A plate lifter parks on two leg frames, each hung on its 60 mm wide beam by one M20 bolt between two of these side plates, 400 a year. Measured from the bolt's axis, the beam's top is 70 above, the frame's cross tube is 60 below, and on that tube lies a saddle 10 high, 62 wide and 124 long that bears under the beam; 1 mm shims fill the gap beside the beam, and a pipe runs alongside, its near side 49 from the beam's middle. An arm carrier with 8 mm thick cheeks, 31 to 39 from the beam's middle, must be able to come within 161 and then run against the plate's edge, and a 300 N push across the parked lifter, on its handle 211 above the bolts, brings half to each frame.

This plate ties the saddle under the beam to the bolt through it, and its edge doubles as the carrier's end stop. A flat piece does both, so it is cut by laser from S235, bolt hole included.

It is 8 thick and stands 31 from the beam's middle, right in line with the carrier's cheeks, which therefore strike it over their full thickness. The outside ends at 39, 10 short of the pipe.

The width of 124 is the saddle's length, so the two can be joined along their whole edge. It also puts the stop 62 from the bolt, well beyond the carrier's last position at 161. The plate is 117 high, ends 13 under the beam's top, and has its upper corners rounded 35.

The push bends it little. If one cheek took all of it at the saddle's top, it would see 150 N × 261 mm / 1320 mm³ = 30 MPa. The hole is 21, which gives the M20 bolt 0.5 a side.

CAD program (CadQuery, mm):

```python
"""Leg cheek. It lies flat; y = 0 is its lower edge, on the cross tube, 60 below the bolt's axis."""

import cadquery as cq

CLEARANCE = {3: 3.4, 4: 4.5, 5: 5.5, 6: 6.6, 8: 9, 10: 11, 18: 19, 20: 21}
ARM = 50
LEG_Z = 220
CHEEK_W, CHEEK_T, CHEEK_TOP, CHEEK_R, LEG_BOLT_Z = 124, 8, 362, 35, 305
SADDLE_Z = LEG_Z + ARM / 2

result = (
    cq.Workplane("XY")
    .box(CHEEK_W, CHEEK_TOP - SADDLE_Z, CHEEK_T, centered=(True, False, False))
    .edges("|Z and >Y")
    .fillet(CHEEK_R)
    .cut(
        cq.Workplane("XY")
        .center(0, LEG_BOLT_Z - SADDLE_Z)
        .circle(CLEARANCE[20] / 2)
        .extrude(CHEEK_T)
    )
)
```
